- Job: hold a touch display in its bezel from behind, and clamp the bezel to the case's top cover.
- Datum: middle of the bezel's front face; x across, y up the slope, depth behind the face.
- Display: 183 x 141 mm, back at depth 12. Its leads leave within 55 mm of the middle in x, near y = 0. Foam in front pushes it backward.
- Bezel: four screw bosses, ending at depth 12, at x = ±99 and y = -52 and 64, for 2.9 mm screws.
- Top cover: its inner face is at depth 2.5. Its opening is 216 mm wide, and the bezel overlaps it in front.
- A USB socket, 7.5 x 15 mm, passes through at x = -99, y = -26. A lamp's leads pass at x = -99, y = 42.
- Finger taps of about 1 N.
- 4,000 a year.

Display and bosses end at the same depth, so one flat plate can press on both. Bending its two sides forward lets the same piece reach the cover. It is a shallow channel in 1 mm galvanised steel, laser-cut and bent twice, with no mould to pay for.

The web lies at depth 12 to 13. The side flanges run forward to depth 2.2 and stand 218 mm apart inside, so they bear on the cover just outside its 216 mm opening. The four screws trap the cover's rim between flanges and bezel, and no screw shows in front. Flanges that ended at depth 2.5, level with the cover's inner face, couldn't be relied on to do so: the web would meet the bosses just as they touched the cover, and a flange 0.2 mm short would leave the rim 0.2 mm loose. With 0.3 mm more the flanges touch first, and the screws bend the web slightly and press them on the cover. A flange 0.2 mm short still has 0.1 mm of squeeze.

The channel is 130 mm long, enough to take in both rows of screws. An opening of 150 x 96 mm lets the leads out and leaves 16.5 mm of support along each side of the display. Cut-outs of 11 x 20 mm and 10 x 10 mm clear the socket and the lamp's leads.

The part in OpenSCAD (millimetres):

```openscad
// Display bracket. Origin in the middle of the bezel's front face; x across, y up the slope, z out of the face, so depths are negative. Its flanges bear behind the top cover's rim, which the bezel overlaps in front.

$fn = 96;

WALL = 2.5;
BEZEL_X = 109.5;
DISPLAY = [183, 141, 7];
DISPLAY_FACE = -5;
FRONT_USB = [-99, -26];
LAMP = [-99, 42];
BEZEL_SCREWS = [for (s = [-52, 64], x = [-99, 99]) [x, s]];
BRACKET_N = DISPLAY_FACE - DISPLAY[2];
SHEET = 1;
FLANGE_SQUEEZE = 0.3;  // the flanges are this much too long for the gap, so that the screws press them on the cover

x = BEZEL_X;
z = BRACKET_N - SHEET / 2;

// A block (width, length) with rounded corners, or a post (diameter), between two heights.
module pad(size, start, end, at = [0, 0], r = 0) {
    translate([at[0], at[1], min(start, end)])
        linear_extrude(abs(end - start))
            if (is_list(size))
                offset(r = r) offset(delta = -r) square(size, center = true);
            else
                circle(d = size);
}

// Area between two flanges, with rounded corners at the bottom; it runs on above the top.
module trough(half_width, bottom, top, r) {
    offset(r = r) offset(delta = -r)
        translate([-half_width, bottom])
            square([2 * half_width, top - bottom + 2 * r]);
}

// Sheet bent along a middle line, with inside radii of one thickness.
module folded(half_width, bottom, top, thick, start, end) {
    translate([0, end, 0]) rotate([90, 0, 0])
        linear_extrude(end - start)
            intersection() {
                difference() {
                    trough(half_width + thick / 2, bottom - thick / 2, top, 2 * thick);
                    trough(half_width - thick / 2, bottom + thick / 2, top + 2 * thick, thick);
                }
                translate([-half_width - thick, bottom - thick])
                    square([2 * (half_width + thick), top - bottom + thick]);
            }
}

difference() {
    folded(x, z, -WALL + FLANGE_SQUEEZE, SHEET, -60, 70);
    pad([150, 96], 0, z - 1, [0, 4], 8);
    pad([11, 20], 0, z - 1, FRONT_USB, 2);
    pad([10, 10], 0, z - 1, LAMP, 2);
    for (at = BEZEL_SCREWS)
        pad(3.4, 0, z - 1, at);
}
```
